Design the carrier that joins five fan blades to the hub of a cooler's fan. Datum: the fan's axis at the hub's front face.

The carrier lies on that face and must centre itself on the 12 mm motor shaft. The hub flange is 56 mm across, with three 4.1 mm rivet holes on a 21 mm radius, at 60, 180 and 300 degrees from the first blade's radius.

Blades sit on the carrier's front, 72 degrees apart, pitched 20 degrees to the plane of rotation. Each has two 4.1 mm holes, 70 and 100 mm out along its radius and 22.2 mm to its anticlockwise side, seen from the front, the side that leans to the rear. There the blade's back is 2.1 mm behind the datum.

At 1,400 rpm each blade pulls outward with 160 N, along a line about 8 mm in front of the carrier's middle plane. The motor's nose is 30 mm behind. Wet air; 30,000 a year.

One plate can hold all five blades at the same pitch if every seat is bent in the same stroke. So this is a progressive-die part in galvanised steel DX51D, whose zinc stands the wet air.

A 72 mm disc carries the three hub holes. Its 12.1 mm bore centres it on the shaft. Five arms, 16 mm wide, reach out to 112 mm. Along each arm's outer 54 mm a flap, 22 mm wide, is bent down by 20 degrees at an inside radius of 3 mm. The blade holes lie 13 mm from the bend, clear of the stretched metal.

The blades' pull bends the arms, since it acts 8 mm off their middle. At 2.66 mm thickness that is 160 x 8 / 18.9 = 68 MPa, plus 4 MPa of direct pull. The standard guarantees no yield point for this grade, so the order should ask for at least 140 MPa.

The part in FreeCAD (millimetres):

```python
"""Fan spider. Its bore centres it on the motor's shaft."""

import FreeCAD as App
import Part
from FreeCAD import Vector

FAN_BLADES = 5
FAN_PITCH = 20
SPIDER_T, SPIDER_R, SPIDER_BORE, SPIDER_ARM, SPIDER_REACH, FLAP, FLAP_FROM, SPIDER_BEND = 2.66, 36, 12.1, 16, 112, 22, 58, 3
RIVET_HOLE = 4.1
BLADE_RIVETS = [(70, SPIDER_ARM / 2 + 13), (100, SPIDER_ARM / 2 + 13)]
HUB_RIVETS = 21


def bend_frame(y, z, angle):
    """Turns what lies beyond y about a bend's axis at height z."""
    return App.Placement(Vector(0, 0, 0), App.Rotation(Vector(1, 0, 0), angle), Vector(0, y, z))


FLAP_FRAME = bend_frame(SPIDER_ARM / 2, -SPIDER_BEND, -FAN_PITCH)


def spider_flap(length):
    """The flat of the flap that carries a blade."""
    flat = Part.makeBox(SPIDER_REACH - FLAP_FROM, length, SPIDER_T, Vector(FLAP_FROM, SPIDER_ARM / 2, 0))
    corners = [
        e for e in flat.Edges
        if e.BoundBox.YMin > SPIDER_ARM / 2 + length - 0.01 and e.BoundBox.XLength < 0.01
    ]
    return flat.makeFillet(5, corners)


def spider_star():
    star = Part.makeCylinder(SPIDER_R, SPIDER_T)
    arm = Part.makeBox(SPIDER_REACH, SPIDER_ARM, SPIDER_T, Vector(0, -SPIDER_ARM / 2, 0))
    arms = [
        arm.rotated(Vector(0, 0, 0), Vector(0, 0, 1), i * 360 / FAN_BLADES)
        for i in range(FAN_BLADES)
    ]
    return star.multiFuse(arms)


rivet_holes = [Part.makeCylinder(RIVET_HOLE / 2, SPIDER_T, Vector(x, y, 0)) for x, y in BLADE_RIVETS]
flat = spider_flap(FLAP).cut(rivet_holes)
flat.Placement = FLAP_FRAME * flat.Placement

section = Part.Face(Part.makePolygon([
    Vector(FLAP_FROM, SPIDER_ARM / 2, 0),
    Vector(FLAP_FROM, SPIDER_ARM / 2, SPIDER_T),
    Vector(SPIDER_REACH, SPIDER_ARM / 2, SPIDER_T),
    Vector(SPIDER_REACH, SPIDER_ARM / 2, 0),
    Vector(FLAP_FROM, SPIDER_ARM / 2, 0),
]))
bend = section.revolve(Vector(0, SPIDER_ARM / 2, -SPIDER_BEND), Vector(-1, 0, 0), FAN_PITCH)
flap = flat.fuse(bend)

bore = Part.makeCylinder(SPIDER_BORE / 2, SPIDER_T)
hub_hole = Part.makeCylinder(RIVET_HOLE / 2, SPIDER_T, Vector(HUB_RIVETS, 0, 0))
hub_holes = [hub_hole.rotated(Vector(0, 0, 0), Vector(0, 0, 1), angle) for angle in (60, 180, 300)]
spider = spider_star().cut([bore] + hub_holes)
flaps = [
    flap.rotated(Vector(0, 0, 0), Vector(0, 0, 1), i * 360 / FAN_BLADES)
    for i in range(FAN_BLADES)
]
spider = spider.multiFuse(flaps).removeSplitter()

result = spider
Part.show(result)
```
